The last piece of a robot arm carries the tools and houses a small circuit board. Heights run from the tool face into the arm.

- Tool face: ISO 9409-1-50-4-M6, with four M6 on a 50 mm circle, a 31.5 mm recess, a 63 mm rim and one 6 mm pin at 45°.
- Wrist: a 66.9 mm spigot with an O-ring enters by 8.2 mm; its shoulder lies at 42 mm. It has eight radial M3 threads at 37.75 mm, every 45°, except that the one at 0° stands at 5°. A rubber band, 9 mm high with its lip, covers the screws on a 73.6 mm seat that is 8.5 mm high.
- Board: 62 mm diameter, three M3 screws at 27.5 mm radius (60°, 150°, 300°), with wired joints underneath.
- An M8 panel socket with a seal leaves at 0°, 25 mm up.
- Load is 5 kg, with 36 N m at peak.
- IP54; 1,500 a year.

I make it a cup, turned from 6061, with the tool face as its closed bottom.

The M6 threads set the depth of that bottom. They are 9.5 mm deep, and their drill points end at 13 mm, so the floor lies at 15 mm and no hole opens into the board's room. At peak tilt one M6 carries 36 / (2 × 0.025) = 720 N. The recess is 6 mm deep, which leaves 9 mm of floor at the centre.

A ledge at 17 mm carries the board 2 mm above the floor, clear of its solder joints. The room is 64 mm wide, 1 mm more than the board on each side.

Outside, the body is 76 mm across, so the wall is 6 mm. A 12 mm spot face gives the socket's seal a flat seat on the round side.

The open end is bored to 67 mm for the spigot and turned to 73.6 mm outside. Countersunk holes sink the screw heads under the band.

CAD program (FreeCAD, mm):

```python
"""Tool flange."""

import math

import FreeCAD as App
import Part
from FreeCAD import Vector

WRIST_OFFSET = 102.5
TOOL_OFFSET = 94
PITCH = {2.5: 0.45, 3: 0.5, 4: 0.7, 6: 1, 8: 1.25, 10: 1.5}
CLEAR = {2.5: 2.9, 3: 3.4, 4: 4.5, 6: 6.6, 8: 9}
SUNK_HEAD, SINK = 2.24, 0.2  # ISO 10642 head in diameters, and how far it lies under a round face
LEAD_IN = 0.5
BAND_T = 1.2
ODD_SCREW = 5


class Module:
    """The sizes of one size of joint module."""

    def __init__(self, port_r, port, ring, offset, spigot_r, m, radials):
        self.port_r = port_r
        self.port = port
        self.ring = ring
        self.offset = offset
        self.spigot_r = spigot_r
        self.m = m
        self.radials = radials
        self.band_r = port_r - BAND_T
        self.shoulder = port - offset


SMALL = Module(port_r=38, port=50.5, ring=8.5, offset=WRIST_OFFSET, spigot_r=33.5, m=3, radials=8)
DOWEL_D = 6
ISO_CIRCLE, ISO_RIM_R, ISO_RECESS_R, ISO_RECESS, ISO_RIM, ISO_PIN_AT, ISO_PIN_DEPTH, ISO_THREAD = 25, 31.5, 15.75, 6, 6, 45, 7, 9.5  # ISO 9409-1-50-4-M6
TOOL_TOP, TOOL_SOCKET_Z, TOOL_SOCKET_FACE, TOOL_SPOT_D = TOOL_OFFSET + SMALL.shoulder, 25, 37, 12
TOOL_FLOOR = 15
TOOL_LEDGE = 17
TOOL_ROOM_R = 32
TOOL_BOARD_CIRCLE = 27.5
TOOL_BOARD_SCREWS = (60, 150, 300)
TOOL_SEAM = (0.3, 28, 29)  # depth and edges of the fine groove round the flange
TOOL_BOARD_THREAD = 5.5
ALONG_X, FLIP = App.Rotation(Vector(0, 1, 0), 90), App.Rotation(Vector(1, 0, 0), 180)


def spaced(count, start=0):
    return [start + 360 * k / count for k in range(count)]


def radials(j):
    return [ODD_SCREW, *spaced(j.radials)[1:]]


def around(r, angles, z=0, turn=App.Rotation()):
    """Places on a circle, each with its x outward."""
    return [App.Placement(Vector(), App.Rotation(Vector(0, 0, 1), angle)) * App.Placement(Vector(r, 0, z), turn)
            for angle in angles]


def chamfered(points):
    """An outline in which a corner's third number is its chamfer."""
    out = []
    for k, point in enumerate(points):
        for other in (points[k - 1], points[(k + 1) % len(points)]) if len(point) > 2 else ():
            part = point[2] / math.dist(point[:2], other[:2])
            out.append((point[0] + (other[0] - point[0]) * part, point[1] + (other[1] - point[1]) * part))
        if len(point) == 2:
            out.append(point)
    return out


def revolved(points):
    """A round piece, from the (radius, height) corners of its half section."""
    corners = [Vector(r, 0, z) for r, z in chamfered(points)]
    face = Part.Face(Part.makePolygon(corners + corners[:1]))
    return face.revolve(Vector(0, 0, 0), Vector(0, 0, 1), 360)


def drilled(*steps):
    """A hole down from z = 0 in steps of (diameter, depth), ending in the drill's point."""
    points, top = [(0, 0)], 0
    for d, depth in steps:
        points += [(d / 2, -top), (d / 2, -depth)]
        top = depth
    return revolved(points + [(0, -top - 0.3 * steps[-1][0])])


def tap_drill_depth(m, depth):
    return depth + 2 * PITCH[m]


def tapped(m, depth):
    return drilled((m, depth), (m - PITCH[m], tap_drill_depth(m, depth)))


def countersunk(m, depth):
    rim = SUNK_HEAD * m / 2 + SINK
    return revolved([(0, 1), (rim + 1, 1), (CLEAR[m] / 2, CLEAR[m] / 2 - rim), (CLEAR[m] / 2, -depth), (0, -depth)])


def cut_at(shape, places, hole):
    for place in places:
        shape = shape.cut(hole.transformed(place.toMatrix()))
    return shape


def ring_holes(j, top):
    """The radial screw holes of a coupling ring whose end face is at this height."""
    return around(j.band_r, radials(j), top - j.ring / 2, ALONG_X)


TOOL_PROFILE = [(0, ISO_RECESS), (ISO_RECESS_R, ISO_RECESS), (ISO_RECESS_R, 0, LEAD_IN), (ISO_RIM_R, 0, LEAD_IN), (ISO_RIM_R, ISO_RIM), (SMALL.port_r, ISO_RIM, 1.5),
                (SMALL.port_r, TOOL_SEAM[1]), (SMALL.port_r - TOOL_SEAM[0], TOOL_SEAM[1]), (SMALL.port_r - TOOL_SEAM[0], TOOL_SEAM[2]), (SMALL.port_r, TOOL_SEAM[2]),
                (SMALL.port_r, TOOL_TOP - SMALL.ring), (SMALL.band_r, TOOL_TOP - SMALL.ring), (SMALL.band_r, TOOL_TOP), (SMALL.spigot_r, TOOL_TOP, LEAD_IN),
                (SMALL.spigot_r, TOOL_TOP - SMALL.ring), (TOOL_ROOM_R, TOOL_TOP - SMALL.ring), (TOOL_ROOM_R, TOOL_LEDGE), (TOOL_BOARD_CIRCLE - 3, TOOL_LEDGE),
                (TOOL_BOARD_CIRCLE - 3, TOOL_FLOOR), (0, TOOL_FLOOR)]
TOOL_SOCKET = App.Placement(Vector(TOOL_SOCKET_FACE, 0, TOOL_SOCKET_Z), ALONG_X)

flange = revolved(TOOL_PROFILE)
flange = cut_at(flange, ring_holes(SMALL, TOOL_TOP), countersunk(SMALL.m, 4))
flange = cut_at(flange, around(ISO_CIRCLE, spaced(4), 0, FLIP), tapped(6, ISO_THREAD))
flange = cut_at(flange, around(ISO_CIRCLE, [ISO_PIN_AT], 0, FLIP), drilled((DOWEL_D + 0.01, ISO_PIN_DEPTH), (DOWEL_D - 0.2, ISO_PIN_DEPTH + 1)))
flange = cut_at(flange, around(TOOL_BOARD_CIRCLE, TOOL_BOARD_SCREWS, TOOL_LEDGE), tapped(3, TOOL_BOARD_THREAD))
flange = cut_at(flange, [TOOL_SOCKET * App.Placement(Vector(0, 0, 2), App.Rotation())], drilled((TOOL_SPOT_D, 2), (8, 9)))

result = flange
Part.show(result)
```
